Two identical upright sheets, 23 mm apart inside, hold the pilot's camera in the nose of a quadcopter. Positions are (y, z) in mm: y forward from the craft's middle, z up from the bottom plate.

The sheet stands between two plates 19.5 apart, each 2.5 thick. The lower plate has a slot for it from y = 73.17 to 79.03, the upper a round-ended one with straight sides from 63 to 66; both are 2.06 wide. The upper plate ends at y = 71.2. Round standoffs of 5 diameter at y = 67.5, one beside each sheet, hold the plates apart and just touch the sheets' outer faces.

The camera tilts about (85, 15.4) in a soft plug that fills the sheet. The plug has two lobes of 5.6 radius, the second centred at (78.9, 12.9). M2 screws at (80.2, 28.5) and (93.4, 5.8) tie the two sheets together. The camera must not rattle. The sheet shop uses a 1.5 cutter here and cannot extract conductive dust. Yearly need: 6,000.

The slots allow a 2 mm sheet, and phenolic laminate avoids conductive dust. Everything lies in one plane, so each cheek is a single routed outline, used on either side.

Rattle is the main concern. The tabs need 0.06 mm of play to go in, so they cannot hold the cheek still by themselves. I make the height between the shoulders 19.58 mm, 0.08 mm more than the gap; screwing down the upper plate then pinches the cheek by 0.04 mm at each end. The tabs are 2.3 mm long and stay inside the 2.5 mm plates.

Reliefs of 0.8 mm radius at the tab corners let the shoulders seat flat. In front of the upper plate the outline rises past z = 28.5 to reach the upper tie screw. A two-lobed window keys the plug against turning, and a small triangular window behind it saves weight.

The part in FreeCAD (millimetres):

```python
"""Cheek. Drawn flat: x forward from the craft's middle, y up from the bottom plate."""

import FreeCAD as App
import Part
from FreeCAD import Vector
from math import atan2, cos, sqrt, tan

M2_CLEAR = 2.2
WINDOW_R = 0.8
POST_L = 19.5
CHEEK_T = 2
CHEEK_BACK = 63
CHEEK_TAB = (73.2, 79)
CHEEK_TOP_TAB = (CHEEK_BACK, 66)
TAB_H = 2.3
CHEEK_NIP = 0.04  # each plate nips the cheeks by so much when it is screwed down on the standoffs
CHEEK_NOSE = [(83.5, 0, 3), (88, 2.4, 14), (96.3, 2.6, 3), (98.2, 18, 22), (88.5, 29.3, 14), (78.8, 32.3, 2.8), (72, 20.6, 0)]
CHEEK_WINDOW = [(67.5, 4.2, WINDOW_R), (76.2, 4.2, WINDOW_R), (67.5, 11, WINDOW_R)]
CROSS_POSTS = [(80.2, 28.5), (93.4, 5.8)]
CAMERA_AT = (85, 15.4)
CAMERA_TILT = 22
DAMPER_R = 5.6
DAMPER_STEP = 6.6
Z = Vector(0, 0, 1)


def outline(corners, grow=0.0):
    """The face inside anticlockwise corners (x, y, radius), offset outward by grow."""
    points, bends = [Vector(x, y, 0) for x, y, _ in corners], []
    for k, (point, (_, _, radius)) in enumerate(zip(points, corners)):
        into, out = (point - points[k - 1]).normalize(), (points[(k + 1) % len(points)] - point).normalize()
        turn = atan2(into.cross(out).z, into.dot(out))
        outward = (into + out).normalize().cross(Z)
        apex, way = point + outward * (grow / cos(turn / 2)), 1 if turn > 0 else -1
        radius = radius + way * grow if radius else 0
        reach, rise = radius * tan(abs(turn) / 2), radius * (1 / cos(turn / 2) - 1)
        bends.append((apex - into * reach, apex - outward * (way * rise), apex + out * reach, radius))
    edges = []
    for before, (start, middle, end, radius) in zip(bends[-1:] + bends, bends):
        edges.append(Part.LineSegment(before[2], start).toShape())
        if radius:
            edges.append(Part.Arc(start, middle, end).toShape())
    return Part.Face(Part.Wire(edges))


def damper_shape(grow=0.0):
    """Two lobes along -x, the first about the camera's pivot."""
    lobe, neck, half = DAMPER_R + grow, 2 - grow, DAMPER_STEP / 2
    rise = sqrt((lobe + neck) ** 2 - half ** 2)
    x, y = -half * lobe / (lobe + neck), rise * lobe / (lobe + neck)
    right_low, right_high = Vector(x, -y, 0), Vector(x, y, 0)
    left_low, left_high = Vector(-DAMPER_STEP - x, -y, 0), Vector(-DAMPER_STEP - x, y, 0)
    arcs = [
        Part.Arc(right_low, Vector(lobe, 0, 0), right_high),
        Part.Arc(right_high, Vector(-half, rise - neck, 0), left_high),
        Part.Arc(left_high, Vector(-DAMPER_STEP - lobe, 0, 0), left_low),
        Part.Arc(left_low, Vector(-half, neck - rise, 0), right_low),
    ]
    return Part.Face(Part.Wire([arc.toShape() for arc in arcs]))


def disc(x, y, radius):
    """A round face about (x, y)."""
    return Part.Face(Part.Wire([Part.makeCircle(radius, Vector(x, y, 0))]))


(back, front), top = CHEEK_TAB, CHEEK_TOP_TAB[1]
throat, shoulder = CHEEK_NOSE[-1][0], POST_L + CHEEK_NIP
corners = [(CHEEK_BACK, -CHEEK_NIP, 0.5), (back, -CHEEK_NIP, 0), (back, -TAB_H, 0.4), (front, -TAB_H, 0.4), (front, 0, 0), *CHEEK_NOSE,
           (throat, shoulder, 0), (top, shoulder, 0), (top, POST_L + TAB_H, 0.4), (CHEEK_BACK, POST_L + TAB_H, 0.4)]

# cutter reliefs at the tabs, each with its seam turned to the open side
cutouts = [disc(x, y, WINDOW_R).rotated(Vector(x, y, 0), Z, seam)
           for x, y, seam in ((back - WINDOW_R, 0, -90), (front + WINDOW_R, 0, -90),
                              (top + WINDOW_R, POST_L, 90), (throat - WINDOW_R, POST_L, 90))]
cutouts.append(outline(CHEEK_WINDOW))
damper = damper_shape()
damper.Placement = App.Placement(Vector(*CAMERA_AT, 0), App.Rotation(Z, CAMERA_TILT))
cutouts.append(damper)
cutouts += [disc(x, y, M2_CLEAR / 2) for x, y in CROSS_POSTS]

cheek = outline(corners).cut(cutouts)
result = cheek.Faces[0].extrude(Vector(0, 0, CHEEK_T))
Part.show(result)
```
